- Bracket that carries a fine scanner, level, on a positioner's sloping platform.
- Datum O: centre of the platform's face, whose normal points forward and 30° down. Right is as seen looking forward.
- Platform: 100 mm across, 50 mm opening. M4 threads at radius 44 mm, at the top and ±120° from it. Two 3 mm dowels stand out 5 mm at radius 33 mm, ±120°.
- Scanner: 40 mm cube. Its top is level, 2.3 mm below O; its back is 6 mm ahead of O and its middle 8.8 mm right of O. Its two M3 screws point up and reach 5.5 mm past its top: one 33.5 mm ahead and 24.8 mm right, one 10 mm ahead and 14.3 mm right. It needs an edge to square it.
- Load: under 0.3 kg with the fibre holder, and 15 N upwards 46 mm ahead of O.
- The moving mass should be low.
- Clean room; 100 a year.

The push gives only 15 N × 46 mm = 0.7 N m, so position and weight matter more than strength. I mill it from 6061 aluminium and nickel plate it.

The blank is a 100 mm round, like the platform, cut to a side profile. A 15 mm plate lies on the platform, and a ridge with a level underside reaches out over the scanner. The M4 heads sink 5.5 mm, which leaves 9.5 mm under them.

A nest in the underside gives the scanner a flat ceiling with two M3 threads 6.5 mm deep. Its back wall, about 17 mm high, squares the scanner. The sides stay 3.5 mm clear, so only one wall locates.

One dowel enters a round hole. The other enters a slot that points at the first, 0.02 mm wider than the dowel and with 0.3 mm of room each way, so scatter in their distance does no harm. The 49.8 mm pilot is only 1.5 mm high, so the 5 mm dowels enter before it: it neither guides nor places the nose, and can be left off. A pocket 11 mm deep from the back takes out weight under the ridge.

The model, in build123d:

```python
"""Nose. Its origin is O; z runs along the platform's normal, x up the slope and y to the right.
The pivot, the scanner and the nose's front, underside and chin are given in the positioner's frame: x backward, y to the right, z up, with O at (-55, 0, 60.9)."""

import functools
import math
from build123d import *

UP = (Align.CENTER, Align.CENTER, Align.MIN)
DOWN = (Align.CENTER, Align.CENTER, Align.MAX)
CUT = Mode.SUBTRACT
lead_in = 0.3                         # chamfer on seats, spigots and shaft ends
dowel_play, dowel_float = 0.02, 0.3   # a pair's second dowel stands in a slot: its room across, and each way along
m3 = 3
m3_depth = 6.5
tilt = 120
pivot = Vector(-47.2, 0, 65.38)       # middle of the platform's underside
thirds = (0, 120, 240)                # the screws, from the top; the dowels take the last two
platform_d, platform_t, platform_bore = 100, 9, 50
nose_screw_r = 44
nose_hole = 4.5
nose_bore = 7.5
nose_bore_depth = 5.5
nose_dowel_r, nose_dowel_d, nose_dowel_len = 33, 3, 10
nose_t, nose_step, nose_front, nose_under, nose_chin = 15, 35, -104, 55, 31
nose_slope, nose_tip_r, nose_root_r, nose_chin_r, nose_edge_r = 45, 6.5, 6, 4, 1.5
nose_pilot_d, nose_pilot_h = platform_bore - 0.2, 1.5      # it leaves the placing to the dowels
nose_room_depth, nose_room_r, nose_wall = 11, 5, 5
nest_side, nest_r = 3.5, 3.2
scanner_front, scanner_under, cube = -101, 18.56, 40
tool_size = (23.5, 22.5, 22.5)
scanner_holes = [(12.5, 36), (36, 25.5)]


def polar(r, angle, z=0):
    return Vector(r * math.cos(math.radians(angle)), r * math.sin(math.radians(angle)), z)


def spot(r, angle):
    return polar(r, angle).X, polar(r, angle).Y


def at(place, x=0, y=0, z=0):
    return (place * Pos(x, y, z)).position


PLATFORM = Pos(pivot) * Rot(Y=-tilt)
NOSE = PLATFORM * Pos(Z=platform_t)
SCANNER = Pos(scanner_front, -tool_size[1] / 2, scanner_under)


def rims(part, *places):
    """The circular edges about z at (diameter, height)."""
    return [e for e in part.edges().filter_by(GeomType.CIRCLE) for d, z in places
            if abs(e.radius - d / 2) < 1e-4 and (e.arc_center - Vector(0, 0, z)).length < 1e-4]


def dowel_slot(dowels, d):
    """The first dowel of a pair places the piece and the second only clocks it, in a slot that points at the first."""
    (x0, y0), (x1, y1) = dowels
    with BuildSketch() as slot:
        with Locations((x1, y1)):
            SlotCenterToCenter(2 * dowel_float, d + dowel_play, rotation=math.degrees(math.atan2(y1 - y0, x1 - x0)))
    return slot.sketch


def in_nose(x, z):
    """A point of the side view, in the nose's own x and z."""
    p = at(NOSE.inverse(), x, 0, z)
    return p.X, p.Z


def nose_profile():
    root = at(NOSE, nose_step, 0, nose_t)
    face_x = lambda z: root.X + (root.Z - z) / math.tan(math.radians(180 - tilt))
    tip_z = root.Z - (root.X - nose_front) * math.tan(math.radians(nose_slope))
    corners = [(nose_step, nose_t), in_nose(nose_front, tip_z), in_nose(nose_front, nose_under),
               in_nose(face_x(nose_under), nose_under), in_nose(face_x(nose_chin), nose_chin)]
    end = in_nose(face_x(nose_chin) + 3 * nose_t, nose_chin)
    with BuildSketch(Plane.XZ) as profile:
        Polygon((platform_d, end[1]), (platform_d, nose_t), *corners, end, align=None)
        for corner, r in zip(corners, (nose_root_r, nose_tip_r, nose_tip_r, nose_root_r, nose_chin_r)):
            fillet(profile.vertices().sort_by_distance(corner)[0], r)
    return profile.sketch


@functools.cache
def nose_skin():
    profile = nose_profile()
    with BuildPart() as skin:
        with Locations((0, 0, -nose_t / 2)):
            Cylinder(platform_d / 2, platform_d, align=UP, rotation=(0, 0, 180))
        extrude(profile, amount=platform_d, both=True, mode=Mode.INTERSECT)
        on_rim = lambda e: all(abs(math.hypot((e @ t).X, (e @ t).Y) - platform_d / 2) < 1e-3 for t in (0.2, 0.5, 0.8))
        fillet([e for e in skin.edges() if on_rim(e) and (e @ 0.5).Z > -nose_t / 2 + 0.1], nose_edge_r)
        split(bisect_by=Plane.XY)
    return skin.part


nose_screws = [spot(nose_screw_r, a) for a in thirds]
nose_dowels = [spot(nose_dowel_r, a) for a in thirds[1:]]


def nose_room():
    """Hollow under the ridge, clear of the scanner's nest and of the screws."""
    with BuildSketch() as room:
        Circle(platform_d / 2 - 2 * nose_wall - 1)
        with Locations((3 * nose_wall, -3 * nose_wall - 2)):
            Rectangle(platform_d, platform_d, align=(Align.MAX, Align.MIN), mode=CUT)
        with Locations((-2 * nose_wall, 0)):
            Rectangle(platform_d, platform_d, align=(Align.MAX, Align.CENTER), mode=CUT)
        fillet([v for v in room.vertices() if abs(v.Y) > 1], nose_room_r)
    return room.sketch


def nose_nest():
    """Its back wall is the edge that squares the scanner."""
    with BuildSketch(Plane(NOSE.inverse() * SCANNER * Pos(cube, cube / 2, cube))) as nest:
        RectangleRounded(2 * cube, cube + 2 * nest_side, nest_r, align=(Align.MAX, Align.CENTER))
    return nest.sketch


room, nest, slot = nose_room(), nose_nest(), dowel_slot(nose_dowels, nose_dowel_d)
with BuildPart() as nose:
    add(nose_skin())
    Cylinder(nose_pilot_d / 2, nose_pilot_h, align=DOWN)        # pilot in the platform's opening
    chamfer(rims(nose, (nose_pilot_d, -nose_pilot_h)), lead_in)
    extrude(room, amount=nose_room_depth, both=True, mode=CUT)
    extrude(nest, amount=-cube, mode=CUT)
    with Locations(*[(*p, nose_t + 5) for p in nose_screws]):
        CounterBoreHole(nose_hole / 2, nose_bore / 2, nose_bore_depth + 5, 2 * nose_t)
    with Locations(nose_dowels[0]):
        Cylinder(nose_dowel_d / 2, nose_dowel_len / 2 + 1, align=UP, mode=CUT)
    extrude(slot, amount=nose_dowel_len / 2 + 1, mode=CUT)
    with Locations(*[NOSE.inverse() * SCANNER * Pos(*p, cube) for p in scanner_holes]):
        Cylinder(m3 / 2, m3_depth, align=UP, mode=CUT)

result = nose.part
```
